Between a gripper finger's sliding shaft and its fingertip sits a short connecting piece. Please design it. Zero is the shaft's lower end; the finger points down.

- Shaft: hardened steel, 6 mm in diameter, with a groove 0.5 mm deep along each side, at 0° and 180°.
- The shaft rises 5 mm when the finger lands on something. The nut that guides it ends 12.5 mm above zero, and the hole below the nut is 10.6 mm in diameter.
- Fingertip: a steel strip, 6 mm wide and 1.5 mm thick, whose inner face lies on the shaft's axis, facing 0°. It starts 1.5 mm below zero and has two M2 screws, 4.3 and 8.9 mm below zero. From 14.8 mm below zero it bends across under the shaft.
- Load: 20 N at 44.5 mm below zero, pulling the strip off its seat.
- The tip must not twist on the shaft, and worn tips are changed by the user.
- Quantity: 4,000 a year, two per gripper.

The piece must hold a round shaft above and a flat strip below. I turn it from 6061-T6 at 10 mm diameter, then mill half of the lower end away. It is anodised.

The upper end has a socket 6.5 mm deep for the shaft, which is glued in. An M2.5 set screw at 0° bears in the shaft's groove, so the tip cannot twist. When the finger has risen 5 mm, the stem's top is still 1 mm below the nut.

The lower end is a half round of 4 mm radius whose flat lies on the axis, where the strip's face must be. It ends 11.5 mm below zero, above the strip's bend.

The load levers the strip about its top edge, 43 mm away, and pulls the lower M2 screw with about 100 N. The half round gives that screw up to 4 mm of thread, and new tips go on from outside.

The part in build123d (millimetres):

```python
"""Finger stem. Z points up; the brief's zero, the shaft's lower end, is at Z = -182 (STEM_SEAT)."""

import math
from build123d import *

BEARING_BOND = 0.01


def at_angle(r, degrees, z=0):
    return (r * math.cos(math.radians(degrees)), r * math.sin(math.radians(degrees)), z)


STEM_D, STEM_STEP, STEM_END = 10, -183.5, -193.5
STEM_START = -175.5
STEM_SEAT = -182
STEM_SCREW_Z = -179
SPLINE_D = 6
TIP_SCREWS_Z = (-186.3, -190.9)


def half_section(*corners):
    """Half of a round piece's section, from corners (r, z); a third number chamfers the corner, or rounds it if negative."""
    with BuildSketch(Plane.XZ) as section:
        with BuildLine():
            Polyline(*[c[:2] for c in corners], close=True)
        make_face()
        for r, z, size in (c for c in corners if len(c) == 3):
            corner = section.vertices().sort_by_distance((r, z, 0))[0]
            chamfer(corner, size) if size > 0 else fillet(corner, -size)
    return section.sketch


def facing(at, outward):
    """A place on a face, with its Z pointing out of the material."""
    return Location(Plane(at, z_dir=outward))


def bore(places, d, depth):
    with Locations(*places):
        Cylinder(d / 2, depth, align=(Align.CENTER, Align.CENTER, Align.MAX), mode=Mode.SUBTRACT)


def radial(r, angle, z):
    return facing(at_angle(r, angle, z), at_angle(1, angle))


def finger_stem_section():
    socket = SPLINE_D / 2 + BEARING_BOND
    return half_section((0, STEM_SEAT), (socket, STEM_SEAT), (socket, STEM_START, 0.3), (STEM_D / 2, STEM_START, 0.4),
                        (STEM_D / 2, STEM_STEP, 0.4), (4, STEM_STEP), (4, STEM_END, 0.4), (0, STEM_END))


STEM_SCREW = radial(STEM_D / 2, 0, STEM_SCREW_Z)  # bears in the shaft's groove at 0°

with BuildPart() as stem:
    revolve(finger_stem_section(), Axis.Z)
    with Locations((0, 0, STEM_STEP)):
        Box(STEM_D, STEM_D + 2, STEM_STEP - STEM_END, align=(Align.MAX, Align.CENTER, Align.MAX), mode=Mode.SUBTRACT)
    bore([facing((0, 0, z), (-1, 0, 0)) for z in TIP_SCREWS_Z], 2, STEM_D)
    bore([STEM_SCREW], 2.5, STEM_D / 2)

result = stem.part
```
